An installer wires a portable mains voltage stabilizer once, at live terminals on its rear wall. This part covers them. Datum: the wall's face, midway between two M4 threads 101.5 mm apart; x across, y up, z outward.

- Five terminals at 16 mm pitch, centred on x 0, y 21. Their 9 mm screw heads stand up to 9.6 out.
- An insulating plate on the wall: 85.5 wide, 1.5 thick, from y -19 to 29.6; below y -5 it narrows evenly to 66. Its barriers round the terminals, 82.2 wide overall, stand 7 out from y 14 to 29.
- Two cables run down over it at x ±16, sheaths 8.5 to 15.5 mm. Saddles, 29.5 x 7, hold them at y -12.5 and stand up to 21 out. The cover takes no cable pull.
- Often only one cable is fitted. No opening, used or not, may admit a 12 mm finger.
- Free wall: 60 mm to the left, 40 above.
- Indoors, 0 to 40 °C; removable only with a screwdriver.
- Any mould: two parts, no slides.
- 10,000 a year.

The cover must shut off live screws, yet let in one or two cables whose size isn't known beforehand. I mould it in flame-retardant ABS, because it encloses terminals that can overheat.

The hood follows what lies under it: 8.5 mm deep at the top, above the terminals, and 24 at the bottom, where the saddles stand up to 21 out. Inside it is 86.5 wide, which leaves 0.5 a side round the plate. The flange is 111 wide, so the screw heads sit clear of the hood.

The lower wall is 2 mm thick and closed. At x ±16 it has nested knock-outs, nominally 11, 13.5 and 16 wide, with skins of 0.7, 1 and 1.3. The thinnest lies in the middle, so the installer can break out just the size he needs. That leaves about 3 mm beside a sheath at most, and an unused entry stays shut.

The knock-outs' steps run right to the wall side, as does the whole inside, so the core draws straight out and no slide is needed.

CAD program (CadQuery, mm):

```python
"""Terminal cover."""

import math
import cadquery as cq

CLEAR = {3: 3.4, 4: 4.5, 5: 5.5, 8: 9}
POLE_PITCH = 16
POLE_XS = [k * POLE_PITCH for k in range(-2, 3)]
APRON_T = 1.5
LID_W, LID_TOP, LID_BOTTOM, LID_FLANGE_T = 111, 32, -22, 2.5  # the terminal cover, about its screws
LID_SCREW_PITCH = 101.5
LID_WALL = 2
HOOD_W = 90.5
HOOD_CURVE = [(LID_TOP - 0.2, 8.5), (15, 18), (-13, 24)]  # height, depth
COWL_W, COWL_DEPTH, COWL_R, COWL_EDGE_R = 83, 23.6, 6.5, 4
COWL_TOP, COWL_LEAN = -9.5, 4.4  # it runs into the hood; its lower wall rises so far from the flange outward
KNOCK_OUTS = {11: 0.7, 13.5: 1, 16: 1.3}  # nested in that wall, by width and thickness; the installer breaks out the least that passes his cable
CABLE_XS = [POLE_XS[1], POLE_XS[3]]  # in line with the neutrals, so that no core crosses another


def hood_body(inset):
    """The terminal cover's curved hood; with an inset, the room inside it."""
    (top, top_depth), (waist, waist_depth), (bottom, depth) = HOOD_CURVE
    front = cq.Sketch().push([(0, (depth + 2) / 2)]).trapezoid(HOOD_W - 2 * inset, depth + 2, 89).reset()
    return (
        cq.Workplane("YZ")
        .moveTo(top - inset, top_depth - inset / 2)
        .threePointArc((waist, waist_depth - inset), (bottom + inset, depth - inset))
        .lineTo(bottom + inset - 0.4, 0)
        .lineTo(LID_TOP - inset, 0)
        .close()
        .extrude(HOOD_W, both=True)
        .intersect(cq.Workplane("XZ").placeSketch(front).extrude(LID_W, both=True))
        .edges("not <Z")
        .fillet(2.5 - inset)
    )


def cowl_body(inset):
    """The cowl under the hood, over the cables' saddles; with an inset, the room inside it."""
    plans = []
    for level in (0, COWL_DEPTH - inset):
        bottom = LID_BOTTOM + inset + COWL_LEAN * level / COWL_DEPTH
        plan = (
            cq.Sketch()
            .push([(0, (COWL_TOP + bottom) / 2)])
            .rect(COWL_W - 2 * (inset + level * math.tan(math.radians(1))), COWL_TOP - bottom)
            .reset()
            .vertices("<Y")
            .fillet(COWL_R - inset)
            .reset()
        )
        plans.append(plan.moved(cq.Location(cq.Vector(0, 0, level))))
    return (
        cq.Workplane("XY")
        .placeSketch(*plans)
        .loft(ruled=True)
        .faces(">Z")
        .edges("not >Y")
        .fillet(COWL_EDGE_R - inset)
    )


def knock_outs():
    """The stepped recesses inside the cowl's lower wall, behind the skins that shut the two cable mouths."""
    recesses = cq.Workplane("XY")
    for width, skin in KNOCK_OUTS.items():
        height = APRON_T + width
        arches = (
            cq.Sketch()
            .push([(x, height / 2) for x in CABLE_XS])
            .trapezoid(width + 0.5, height, 89)
            .reset()
            .vertices(">Y")
            .fillet(width / 2 - 0.5)
            .reset()
        )
        recess = cq.Workplane("XZ").placeSketch(arches).extrude(-LID_BOTTOM).intersect(cowl_body(skin))
        recesses = recesses.add(recess) if not recesses.objects else recesses.union(recess)
    return recesses


flange = (
    cq.Workplane("XY")
    .moveTo(0, (LID_TOP + LID_BOTTOM) / 2)
    .rect(LID_W, LID_TOP - LID_BOTTOM)
    .extrude(LID_FLANGE_T)
    .edges("|Z")
    .fillet(2)
    .cut(  # the cowl's lower wall stands on the rear wall itself
        cq.Workplane("XY")
        .moveTo(0, LID_BOTTOM)
        .rect(COWL_W - COWL_R, 2 * (COWL_TOP - LID_BOTTOM))
        .extrude(LID_FLANGE_T)
    )
)

cover = (
    flange.union(hood_body(0))
    .union(cowl_body(0))
    .cut(hood_body(LID_WALL))
    .cut(cowl_body(LID_WALL))
    .cut(knock_outs())
    .faces("<Z")
    .workplane(origin=(0, 0, 0))
    .rarray(LID_SCREW_PITCH, 1, 2, 1)
    .hole(CLEAR[4])
)

result = cover
```
